In a robot's wrist the tool flange turns in a crossed roller bearing. The bearing's inner ring has to be clamped to the flange from behind, by the same screws that hold the gear's cup. Positions are in mm from the ring's rear face, positive towards the tool.

- Inner ring: bore 40, outside 51.5, from 0 to 10.
- Flange: its end lies inside the ring at 3.55, covered by a shim of 0.5, which is picked from 0.36 to 0.6 to suit the measured ring, flange and disc. Its 9.96 pin runs back through the middle.
- The clamp must press the ring first, with 10 kN after 0.05 of closing, and then lie solid on the shim.
- Gear cup: its flat boss, 27.2 across, seats at -3.
- Six M5 screws on a 19 circle pass through everything.
- The fixed housing round it has a 54 bore.
- 44 N m peak.
- 400 a year.

Ring first, then solid: this calls for a stepped disc. A collar of 48 mm, 3 mm thick, presses on the ring's rear face, and a 39.96 mm spigot reaches 3.0 mm into the bore. The shim begins at 3.05, which gives the 0.05 mm of nip.

The collar overlaps the ring by 4 mm all round, stays inside its outside diameter, and clears the fixed housing by 3 mm. With 10 kN spread over that overlap, the 3 mm collar bends at about 100 MPa. But the spring is in the 6 mm thick middle: the screws pull on their 19 mm circle, the ring holds at about 41 mm, and between them the disc dishes. As a plate that makes about 360 MPa at the bore, with local peaks at the screw holes. It must spring and not set, so I use 42CrMo4, quenched and tempered, which yields at 650 MPa in this size of bar.

The part is all round steps, so it is turned from bar. The 10.3 mm bore clears the flange's pin, and six 5.5 mm holes are drilled for the screws. Blackening adds almost nothing to the sizes that set the nip.

The part in build123d (millimetres):

```python
"""J6 clamp disc. z runs towards the tool; the bearing ring's rear face is at z = 83."""

import math
from collections import namedtuple
from build123d import *

Holes = namedtuple("Holes", "way level spots d depth kind pitch", defaults=["drill", 0])  # kind: drill (through), point (blind), flat, ream, tap (blind) or thru (tapped through)
Bore = namedtuple("Bore", "way level at d depth rough fit", defaults=[0, False])  # rough: the hole that is there before; a fit is H7, with a lead-in
Spigot = namedtuple("Spigot", "way level at d depth rough")  # a round that is left standing out of the diameter rough
Ramp = namedtuple("Ramp", "way level at d")  # the long lead-in of a bore that an O-ring enters
Flat = namedtuple("Flat", "way level box stock radius", defaults=[0])  # a machined face (u0, u1, v0, v1) and what stands over it; with a radius it is walled in
Turned = namedtuple("Turned", "start outside inside groove ramp", defaults=[(), None, False])  # steps of (diameter, up to z); groove: (root diameter, z, width); ramp: at the far end of its bore
CLEAR = {3: 3.4, 4: 4.5, 5: 5.5, 6: 6.6, 8: 9, 10: 11, 12: 13.5, 16: 17.5}
WAYS = {"+X": (1, 0, 0), "-X": (-1, 0, 0), "+Y": (0, 1, 0), "-Y": (0, -1, 0), "+Z": (0, 0, 1), "-Z": (0, 0, -1)}
PLAY = 0.04
LEAD_IN, RAMP_LENGTH, RAMP_ANGLE = 0.5, 2.5, 30
RAMP_RISE = RAMP_LENGTH * math.tan(math.radians(RAMP_ANGLE))  # an O-ring stands 0.6 over its bore
CENTRE = (0, 0)


def polar(radius, angle, at=CENTRE):
    return at[0] + radius * math.cos(math.radians(angle)), at[1] + radius * math.sin(math.radians(angle))


def ring(radius, count, start=0, at=CENTRE):
    return tuple(polar(radius, start + 360 * k / count, at) for k in range(count))


def boxed(box, radius=0, grow=0):
    u0, u1, v0, v1 = box[0] - grow, box[1] + grow, box[2] - grow, box[3] + grow
    return [(u0, v0, radius), (u1, v0, radius), (u1, v1, radius), (u0, v1, radius)]


Wave = namedtuple("Wave", "od width bolts bolt cup_d drop boss_d boss_t boss_bore boss_bolts boss_bolt hub_d hub_top shaft_d set_screw")
WAVE_17 = Wave(60, 6.5, ring(27, 12, 15), 3, 42.9, 21.4, 27.2, 3.6, 10, ring(9.5, 6), 5, 19, 11.1, 8, 3)
J6_BEARING = (40, 65, 10)
J6_BOSS, J6_BEARING_AT = 80, 83
CLAMP_DISC = Turned(J6_BOSS, [(48, J6_BEARING_AT), (J6_BEARING[0] - PLAY, J6_BEARING_AT + 3)], [(WAVE_17.boss_bore + 0.3, J6_BEARING_AT + 3)])


def point(way, level, at=CENTRE):
    return Vector({"X": (level, *at), "Y": (at[0], level, at[1]), "Z": (*at, level)}[way[-1]])


def facing(way, level, at=CENTRE):
    """A place on a face, with z along the way."""
    return Plane(point(way, level, at), x_dir=(0, 1, 0) if way[-1] == "X" else (1, 0, 0), z_dir=WAYS[way]).location


def outline(axis, level, corners):
    """A sketch across the axis through corners (u, v) or (u, v, radius)."""
    spots, runs = [point(axis, level, c[:2]) for c in corners], []
    for k, (p, c) in enumerate(zip(spots, corners)):
        a, b = (spots[k - 1] - p).normalized(), (spots[(k + 1) % len(spots)] - p).normalized()
        half, r = math.radians(a.get_angle(b)) / 2, c[2] if len(c) > 2 else 0
        runs.append((p + a * (r / math.tan(half)), p + (a + b).normalized() * (r / math.sin(half) - r), p + b * (r / math.tan(half))) if r else (p,))
    edges = []
    for run, after in zip(runs, runs[1:] + runs[:1]):
        edges += [Edge.make_three_point_arc(*run)] if len(run) > 1 else []
        edges += [Edge.make_line(run[-1], after[0])] if (run[-1] - after[0]).length > 1e-6 else []
    return Face(Wire(edges))


def rectangle(axis, level, box, radius=0, grow=0):
    return outline(axis, level, boxed(box, radius, grow))


def spun(corners, place=Location(), mode=Mode.ADD):
    """Revolves corners (r, z) or (r, z, radius) about the z axis of a place."""
    revolve(outline("Y", 0, corners).moved(place), Axis.Z.located(place), mode=mode)


def hole_profile(h):
    """Corners (r, z) of a hole whose mouth is at z = 0. Under a blind thread the core hole runs on 1.5 pitches, to the drill's point."""
    r, tip = h.d / 2, 1 / math.tan(math.radians(59))
    if h.kind == "tap":
        core, deep = round(h.d - h.pitch, 1) / 2, h.depth + 1.5 * h.pitch
        return [(0, 0), (r, 0), (r, -h.depth), (core, -h.depth), (core, -deep), (0, -deep - core * tip)]
    return [(0, 0), (r, 0), (r, -h.depth), (0, -h.depth - r * tip * (h.kind in ("point", "ream")))]


def swept(corners):
    return Solid.revolve(outline("Y", 0, corners), 360, Axis.Z)


def machine(cuts, place=Location()):
    """Takes the machined features off the part that is being built."""
    faces, holes = [], []
    for c in cuts:
        if isinstance(c, Flat):
            faces.append(Solid.extrude(rectangle(c.way, c.level, c.box, c.radius), Vector(WAYS[c.way]) * c.stock))
        elif isinstance(c, Bore):
            r, lead = c.d / 2, LEAD_IN * c.fit
            faces.append(swept([(0, 0), (r + lead, 0), *([(r, -lead)] if lead else []), (r, -c.depth), (0, -c.depth)]).moved(facing(c.way, c.level, c.at)))
        elif isinstance(c, Ramp):
            faces.append(swept([(0, 0), (c.d / 2 + RAMP_RISE, 0), (c.d / 2, -RAMP_LENGTH), (0, -RAMP_LENGTH)]).moved(facing(c.way, c.level, c.at)))
        elif isinstance(c, Spigot):
            r, far = c.d / 2, c.rough / 2
            faces.append(swept([(r - LEAD_IN, 0), (far, 0), (far, -c.depth), (r, -c.depth), (r, -LEAD_IN)]).moved(facing(c.way, c.level, c.at)))
        else:
            hole = swept(hole_profile(c))
            holes += [hole.moved(facing(c.way, c.level, at)) for at in c.spots]
    for tools in filter(None, (faces, holes)):
        add([tool.moved(place) for tool in tools], mode=Mode.SUBTRACT)


def contour(start, steps, sign, ramp=False):
    """Corners (r, z) along stepped diameters, their sharp edges broken; sign: 1 outside, -1 in a bore."""
    corners, z = [], start
    for k, (d, to) in enumerate(steps):
        before, after = (steps[j][0] if 0 <= j < len(steps) else d - 2 * sign for j in (k - 1, k + 1))
        for end, other, way in ((z, before, 1), (to, after, -1)):
            edge = math.floor(10 * min(LEAD_IN, sign * (d - other) / 4, 0.3 * (to - z)) + 1e-6) / 10 * (d > 0)
            corners += [(d / 2 - sign * edge, end), (d / 2, end + way * edge)][::way] if edge > 0 else [(d / 2, end)]
        z = to
    return [*corners[:-2], (d / 2, z - RAMP_LENGTH), (d / 2 + RAMP_RISE, z)] if ramp else corners


def turn(piece):
    """Revolves a turned piece about z in the part that is being built."""
    inside = contour(piece.start, piece.inside or [(0, piece.outside[-1][1])], -1, piece.ramp)
    spun(contour(piece.start, piece.outside, 1) + inside[::-1])
    if piece.groove:
        root, z, width = piece.groove
        spun([(root / 2, z), (root, z), (root, z + width), (root / 2, z + width)], mode=Mode.SUBTRACT)


def through(piece, spots, size, level=None):
    """Clearance holes from the far end of a turned piece, or from a shoulder at level."""
    level = piece.outside[-1][1] if level is None else level
    return Holes("+Z", level, spots, CLEAR[size], level - piece.start)


CLAMP_DISC_CUTS = [through(CLAMP_DISC, WAVE_17.boss_bolts, WAVE_17.boss_bolt)]
piece = CLAMP_DISC
cuts = CLAMP_DISC_CUTS

with BuildPart() as part:
    turn(piece)
    machine(cuts)

result = part.part
```
